A wafer cleaner's robot travels on a flat bed that lies across the machine's base frame. Two bearers carry that bed.

- Joins two cross rails, 50 mm square, whose inner faces are 1720 mm apart. x = 0 is the left inner face.
- The bed's seat lies 1 mm below the top of the cross rails. Both bearers' seats must lie in one plane.
- M6 bed screws come from above at x = 240, 930 and 1620, on the bearer's centre line. One bearer also takes an M6 earth screw at x = 100.
- A floor sheet closes the frame 49 mm below the seat. Its air slots begin 36 mm beside the centre line and must stay open.
- The robot weighs about 65 kg (estimate). Assume all 640 N at mid-span of one bearer.
- Dry clean-room air.
- 24 a year.

The bed needs a true seat on a frame that welding will distort. So I saw the bearer from 304 box tube, weld it in, and only then mill 1 mm off its top. Both bearers are milled in one set-up, which puts their seats in one plane.

The floor sheet shuts the underside, so no nut can be reached and the screws need threads in the tube itself. A 6 mm wall leaves 5 mm after milling, which is five turns of M6. A 3 mm wall would leave two.

The tube is 50 x 50 mm, flush with the rails below, and reaches 25 mm to each side, clear of the air slots. With the whole robot on one bearer, the moment is 640 N x 1720 mm / 4 = 275 N m. Over a section modulus of about 11,900 mm³ that is 23 MPa. The sag would be about 1.2 mm with hinged ends; welded ends and the second bearer reduce it.

Both bearers get the earth hole, so one drilling jig serves.

The model, in build123d:

```python
"""Bed bearer."""

from typing import NamedTuple
from build123d import *

def both(half, about=0):
    """The two places that lie half to each side."""
    return (about - half, about + half)


def grid(us, vs):
    return [(u, v) for u in us for v in vs]


def shifted(points, du=0, dv=0):
    return [(u + du, v + dv) for u, v in points]


def row(first, pitch, count):
    return [first + pitch * k for k in range(count)]


class Bevel(float):
    """At a corner of an outline: a chamfer in place of a radius."""


class Tube(NamedTuple):
    """A frame member: its size along x, y and z, and the lowest corner of each copy.

    mitres: at each end, the side that is cut short (1 the far one, -1 the near one). skim: what is milled off its top after welding.
    turned: the copies that lie end for end. All copies are drilled in one jig, so some have spare holes behind a panel."""
    size: tuple
    corners: list
    wall: float = 3
    mitres: tuple = (0, 0)
    skim: float = 0
    turned: tuple = ()


class Panel(NamedTuple):
    """A flat panel on a frame: the way it faces, the level of the frame's face, its two spans, and its screws, if it isn't welded on."""
    faces: str
    level: float
    u: tuple
    v: tuple
    screws: list = []


CLEAR = {3: 3.4, 4: 4.5, 5: 5.5, 6: 6.6, 8: 9, 10: 11, 12: 13.5, 16: 18}
SKIN = 1.5
MAIN_W, MAIN_H = 1820, 1860
MAIN_D = 1400
CABINET_W = 350
TUBE = 50
BASE_Z = 100
BASE_TOP = BASE_Z + TUBE
SKIM = 1  # the seats of the robot and the spin modules are milled level in one set-up of the welded frame
BED_Z = BASE_TOP - SKIM
TOP_Z = MAIN_H - SKIN - TUBE
HEADER_Z = 1386
POST_X = (0, (MAIN_W - TUBE) / 2, MAIN_W - TUBE)
POST_Y = FRONT_Y, MID_Y, REAR_Y = SKIN, (MAIN_D - TUBE) / 2, MAIN_D - SKIN - TUBE
BAY_W = POST_X[1] - TUBE
BAY_D = MID_Y - FRONT_Y - TUBE
BAY_X = (TUBE + BAY_W / 2, MAIN_W - TUBE - BAY_W / 2)  # the spin modules' middles
DECK_Z, DECK_T = 800, 15  # top of the spin modules' decks
DECK_RAIL_Z = DECK_Z - DECK_T - TUBE + SKIM
PORT_X = (530, 1530)
PORT_POST_W, PORT_GAP = 100, 380
PORT_BOLT_X = both(217)
PORT_BOLT_Z = (1337, 1365)
ROBOT_Y = 345
BED_RAILS = both(120, ROBOT_Y)
BED_SCREWS = grid(row(290, 690, 3), BED_RAILS)
DECK_SCREWS = grid(both(385), (MID_Y + TUBE / 2, REAR_Y + TUBE / 2))
DECK_DOWELS = grid(both(355), [REAR_Y + TUBE / 2])
DOWEL_SOCKET = 12.1
CABINET_BOLTS = grid((FRONT_Y + 38, REAR_Y + 12), (200, 1770))
FRAME_EARTH_AT = (150, BED_RAILS[0])
PAD_T = 12
FOOT_AT = (26, 26)
PAD_PLACES = [Pos(x, y, BASE_Z - PAD_T) * Rot(0, 0, 90 * k) for k, (x, y) in enumerate([(0, SKIN), (MAIN_W, SKIN), (MAIN_W, MAIN_D - SKIN), (0, MAIN_D - SKIN)])]
EXHAUST_PANEL_X = both(150, MAIN_W / 2)
VALVE_PANEL_SCREWS = grid(both(260), [DECK_RAIL_Z + 20])
MANIFOLD_AT = (MAIN_W / 2, 250)
MANIFOLD_SCREWS = grid([0], (75, 148))
PANEL_LOW, PANEL_SEAM, PANEL_TOP = 128, 1395, 1847
LOW_SCREW_Z, RAIL_SCREW_Z = 140, 31
LOWER_ROWS = (LOW_SCREW_Z, 460, 1240)
SIDE_ROWS, BULKHEAD_TOP = (1050, 1750), 400
PARTITION_LAP = 10
PANELS = {
    "front left": Panel("-Y", SKIN, (3, PORT_X[0] - 242), (PANEL_LOW, PANEL_SEAM - 1), grid((18, PORT_X[0] - 280), LOWER_ROWS)),
    "front middle": Panel("-Y", SKIN, (PORT_X[0] + 242, PORT_X[1] - 242), (PANEL_LOW, PANEL_SEAM - 13), grid((PORT_X[0] + 280, PORT_X[1] - 280), LOWER_ROWS)),
    "front right": Panel("-Y", SKIN, (PORT_X[1] + 242, MAIN_W), (PANEL_LOW, PANEL_SEAM - 1), grid([MAIN_W - 10], LOWER_ROWS)),
    "front upper": Panel("-Y", SKIN, (1, MAIN_W / 2 - 1), (PANEL_SEAM + 1, PANEL_TOP),
        grid((TUBE / 4, MAIN_W / 4, MAIN_W / 2 - TUBE / 4), (HEADER_Z + RAIL_SCREW_Z, TOP_Z + RAIL_SCREW_Z))),
    "side front": Panel("+X", MAIN_W, (0, MAIN_D / 2 - 1), (PANEL_LOW, MAIN_H), grid((26, MID_Y + 12), (250, *SIDE_ROWS))),
    "side rear": Panel("+X", MAIN_W, (MAIN_D / 2 + 1, MAIN_D), (BULKHEAD_TOP + 2, MAIN_H), grid((MID_Y + 38, MAIN_D - 26), (450, *SIDE_ROWS))),
    "bulkhead": Panel("+X", MAIN_W, (MAIN_D / 2 + 1, MAIN_D), (PANEL_LOW, BULKHEAD_TOP)),
    "rear lower": Panel("+Y", MAIN_D - SKIN, (1, EXHAUST_PANEL_X[0] - 2), (PANEL_LOW, DECK_RAIL_Z + 24), grid((80, 680), (LOW_SCREW_Z, DECK_RAIL_Z + 13))),
    "exhaust": Panel("+Y", MAIN_D - SKIN, EXHAUST_PANEL_X, (PANEL_LOW, DECK_RAIL_Z + 24)),
    "rear upper": Panel("+Y", MAIN_D - SKIN, (1, MAIN_W / 2 - 1), (DECK_RAIL_Z + 26, PANEL_TOP),
        grid((TUBE / 4, MAIN_W / 2 - TUBE / 4), (820, 1330, TOP_Z + RAIL_SCREW_Z))),
    "partition": Panel("-Y", MID_Y, both(BAY_W / 2 + PARTITION_LAP, BAY_X[0]), (BASE_TOP - PARTITION_LAP, TOP_Z + PARTITION_LAP)),
    "roof": Panel("+Z", MAIN_H - SKIN, (0, MAIN_W), (0, MAIN_D), grid(both(560, MAIN_W / 2), [y + TUBE / 2 for y in POST_Y[::2]])),
}
PANEL_REPEAT = {"front upper": MAIN_W / 2, "rear lower": EXHAUST_PANEL_X[1] + 1, "rear upper": MAIN_W / 2,
    "partition": BAY_X[1] - BAY_X[0]}  # how far to the right the second one stands
POST_L, PORT_POST_L, CROSS_L = TOP_Z - BASE_TOP, HEADER_Z - BASE_TOP, REAR_Y - FRONT_Y - TUBE
PORT_POST = (PORT_POST_W, TUBE, PORT_POST_L)
HEAVY_WALL = 6  # of the members that are tapped for the robot, the spin modules and the pump set
MAIN_TUBES = {
    "base front rail": Tube((MAIN_W + CABINET_W, TUBE, TUBE), [(-CABINET_W, FRONT_Y, BASE_Z)], mitres=(1, 0)),
    "base rear rail": Tube((MAIN_W + CABINET_W, TUBE, TUBE), [(-CABINET_W, REAR_Y, BASE_Z)], mitres=(-1, 0)),
    "base left rail": Tube((TUBE, CROSS_L + 2 * TUBE, TUBE), [(-CABINET_W, FRONT_Y, BASE_Z)], mitres=(1, 1)),
    "cross rail": Tube((TUBE, CROSS_L, TUBE), [(x, FRONT_Y + TUBE, z) for z, x in grid((BASE_Z, TOP_Z), POST_X[::2])]),
    "middle rail": Tube((MAIN_W - 2 * TUBE, TUBE, TUBE), [(TUBE, MID_Y, z) for z in (BASE_Z, TOP_Z)]),
    "bed bearer": Tube((MAIN_W - 2 * TUBE, TUBE, TUBE), [(TUBE, y - TUBE / 2, BASE_Z) for y in BED_RAILS], HEAVY_WALL, skim=SKIM),
    "tray bearer": Tube((TUBE, BAY_D, TUBE), [(x - TUBE / 2, MID_Y + TUBE, BASE_Z) for x in BAY_X]),
    "front left post": Tube((TUBE, TUBE, PORT_POST_L), [(0, FRONT_Y, BASE_TOP)]),
    "port post": Tube(PORT_POST, [(x + side, FRONT_Y, BASE_TOP) for side, x in grid((-PORT_GAP / 2 - PORT_POST_W, PORT_GAP / 2), PORT_X)], 4),
    "long rail": Tube((MAIN_W, TUBE, TUBE), [(0, FRONT_Y, HEADER_Z), (0, FRONT_Y, TOP_Z), (0, REAR_Y, TOP_Z)], turned=(2,)),
    "upper post": Tube((TUBE, TUBE, TOP_Z - HEADER_Z - TUBE), [(x, FRONT_Y, HEADER_Z + TUBE) for x in POST_X]),
    "middle side post": Tube((TUBE, TUBE, POST_L), [(x, MID_Y, BASE_TOP) for x in POST_X[::2]], turned=(0,)),
    "middle centre post": Tube((TUBE, TUBE, POST_L), [(POST_X[1], MID_Y, BASE_TOP)]),
    "rear left post": Tube((TUBE, TUBE, POST_L), [(POST_X[0], REAR_Y, BASE_TOP)]),
    "rear post": Tube((TUBE, TUBE, POST_L), [(x, REAR_Y, BASE_TOP) for x in POST_X[1:]]),
    "front deck rail": Tube((BAY_W, TUBE, TUBE), [(x - BAY_W / 2, MID_Y, DECK_RAIL_Z) for x in BAY_X], HEAVY_WALL, skim=SKIM),
    "rear deck rail": Tube((BAY_W, TUBE, TUBE), [(x - BAY_W / 2, REAR_Y, DECK_RAIL_Z) for x in BAY_X], HEAVY_WALL, skim=SKIM),
}
MAIN_TAPS = [  # diameter, the face that is drilled, its level, and the places on it; M6 and M8 go through both walls of a post
    *[(4, p.faces, p.level, p.screws + (shifted(p.screws, PANEL_REPEAT[name]) if name in PANEL_REPEAT else [])) for name, p in PANELS.items()],
    *[(8, "-Y", y, shifted(grid(PORT_BOLT_X, PORT_BOLT_Z), x)) for x, y in grid(PORT_X, (FRONT_Y, FRONT_Y + TUBE))],
    *[(6, "+Z", DECK_Z - DECK_T, shifted(DECK_SCREWS, x)) for x in BAY_X],
    *[(DOWEL_SOCKET, "+Z", DECK_Z - DECK_T, shifted(DECK_DOWELS, x)) for x in BAY_X],
    *[(6, "+Y", MID_Y + TUBE, shifted(VALVE_PANEL_SCREWS, x)) for x in BAY_X],
    *[(6, "+Y", y, shifted(MANIFOLD_SCREWS, *MANIFOLD_AT)) for y in (MID_Y, MID_Y + TUBE)],
    (6, "+Z", BED_Z, [*BED_SCREWS, FRAME_EARTH_AT]),
    *[(6, "-X", x, CABINET_BOLTS) for x in (0, TUBE)],
    (CLEAR[16], "-Z", BASE_Z, [tuple((place * Pos(*FOOT_AT)).position)[:2] for place in PAD_PLACES]),
]
CENTRE = [(0, 0)]


def raised(sketch, span, axis="Z", mode=Mode.ADD):
    low, high = sorted(span)
    plane = {"X": Plane.YZ.offset(low), "Y": Plane.XZ.offset(-high), "Z": Plane.XY.offset(low)}[axis]
    extrude(plane * sketch, high - low, dir=plane.z_dir, mode=mode)


def block(u, v, span, axis="Z", r=0, at=CENTRE, mode=Mode.ADD):
    with BuildSketch(mode=Mode.PRIVATE) as outline:
        with Locations(*shifted(at, sum(u) / 2, sum(v) / 2)):
            if r:
                RectangleRounded(abs(u[1] - u[0]), abs(v[1] - v[0]), r)
            else:
                Rectangle(abs(u[1] - u[0]), abs(v[1] - v[0]))
    raised(outline.sketch, span, axis, mode)


def window(u, v, span, axis="Z", r=0, at=CENTRE):
    block(u, v, span, axis, r, at, Mode.SUBTRACT)


def boss(d, span, at=CENTRE, axis="Z", mode=Mode.ADD):
    with BuildSketch(mode=Mode.PRIVATE) as outline:
        with Locations(*at):
            Circle(d / 2)
    raised(outline.sketch, span, axis, mode)


def holes(d, span, at=CENTRE, axis="Z"):
    boss(d, span, at, axis, Mode.SUBTRACT)


def polygon(corners):
    """A sketch through corners (u, v), or (u, v, radius or Bevel) where they are rounded or chamfered."""
    with BuildSketch(mode=Mode.PRIVATE) as outline:
        Polygon(*[corner[:2] for corner in corners], align=None)
        for u, v, size in (corner for corner in corners if len(corner) == 3):
            (chamfer if isinstance(size, Bevel) else fillet)(outline.vertices().sort_by_distance((u, v, 0))[0], size)
    return outline.sketch


def prism(corners, span, axis="Z", mode=Mode.ADD):
    raised(polygon(corners), span, axis, mode)


def point(axis, level, u, v):
    return {"X": (level, u, v), "Y": (u, level, v), "Z": (u, v, level)}[axis[-1]]


PIECES = {}
STAINLESS = ("stainless steel 304", "stainless steel")


def listed(maker, entry, name=None):
    maker.piece = name or maker.__name__.removeprefix("make_").replace("_", " ").capitalize()
    PIECES[maker.piece] = entry
    return maker


def made(stock, **more):
    return lambda maker: listed(maker, {"folder": maker.__name__.removeprefix("make_"), "material": stock[0], "finish": stock[1], **more})


def member(tube, taps):
    """A sawn length of box tube from its lowest corner, drilled where a screw of the frame's pattern meets it."""
    along = tube.size.index(max(tube.size))
    wide, high = (size for k, size in enumerate(tube.size) if k != along)
    with BuildPart() as piece:
        block((0, wide), (0, high), (0, tube.size[along]), "XYZ"[along], r=tube.wall + 1)
        window((tube.wall, wide - tube.wall), (tube.wall, high - tube.wall), (0, tube.size[along]), "XYZ"[along], r=1)
        for end, back, side in zip((0, tube.size[along]), (wide, -wide), tube.mitres):
            if side:
                long, short = (0, wide)[::side]
                prism([corner[::-1] if along else corner for corner in ((end, long), (end + back, short), (end, short))], (0, high), mode=Mode.SUBTRACT)
        if tube.skim:
            window((0, tube.size[0]), (0, tube.size[1]), (high - tube.skim, high))
        corners = [corner for k, corner in enumerate(tube.corners) if k not in tube.turned]
        for d, face, level, places in taps:
            normal = "XYZ".index(face[1])
            spots = {tuple(round(a - b, 3) for a, b in zip(point(face, level, *place), corner)) for place in places for corner in corners}
            spots = sorted(spot for spot in spots if all(0 <= a <= size for a, size in zip(spot, tube.size)))
            if spots:
                holes(d, both(tube.wall + 1, spots[0][normal]), [spot[:normal] + spot[normal + 1:] for spot in spots], face[1])
    return piece.part


@made(STAINLESS)
def make_bed_bearer():
    return member(MAIN_TUBES["bed bearer"], MAIN_TAPS)


result = make_bed_bearer()
```
